The welded stainless inner box of an oven runs at up to 200 °C behind a layer of wool, and this part brings its earth connection out to the cool rear, with at most 0.1 ohm. It starts on the box's back face; the rear cover's outer face is 99 mm behind that, with a 16 mm hole on the same axis, and a ring lug 0.8 mm thick must lie 119.2 mm from the box, level with the heater terminals, under a toothed washer of 8 x 0.5 mm and an M4 x 8 screw. As the box heats, the part rises about 1.8 mm in the hole and must stay free of its edge; 600 are needed a year.

A plain round bar is enough: 8 mm stainless steel 304, sawn to 119.2 mm, with a threaded hole in its outer end. It is the same alloy as the box, so it welds straight on.

Steel conducts well enough here: 0.72 µΩm x 0.119 m / 50 mm² = 1.7 mΩ, far below 0.1 ohm. It also carries little heat to the lug, about 16 W/mK x 50 mm² x 175 K / 119 mm = 1.2 W.

The 8 mm end face matches the toothed washer and leaves 2 mm of wall round the M4 thread. The thread is 9 mm deep in a 12 mm hole; lug and washer take 1.3 mm of the screw, so 6.7 mm engages and the screw can't bottom.

In the cover's 16 mm hole the bar has 4 mm all round. The 1.8 mm rise leaves about 2.2 mm.

The part in build123d (millimetres):

```python
"""Earth post. Brings the liner's earth out through the wool."""

from build123d import *

ABOVE = (Align.CENTER, Align.CENTER, Align.MIN)
INOX = 1.0
HEATER_TAIL = 110
BEAD_L = 7
TERMINAL_NUT = (4, 7, 3.2)
TERMINAL_AT = HEATER_TAIL + BEAD_L + TERMINAL_NUT[2]  # where the lugs lie
EARTH_POST_D = 8
POST_THREAD = 9
POST_DRILLED = 12

with BuildPart() as post:
    Cylinder(EARTH_POST_D / 2, TERMINAL_AT - INOX, align=ABOVE)
    with Locations((0, 0, TERMINAL_AT - INOX)):  # M4
        Cylinder(2, 2 * POST_THREAD, mode=Mode.SUBTRACT)
        Cylinder(1.65, 2 * POST_DRILLED, mode=Mode.SUBTRACT)

result = post.part
```
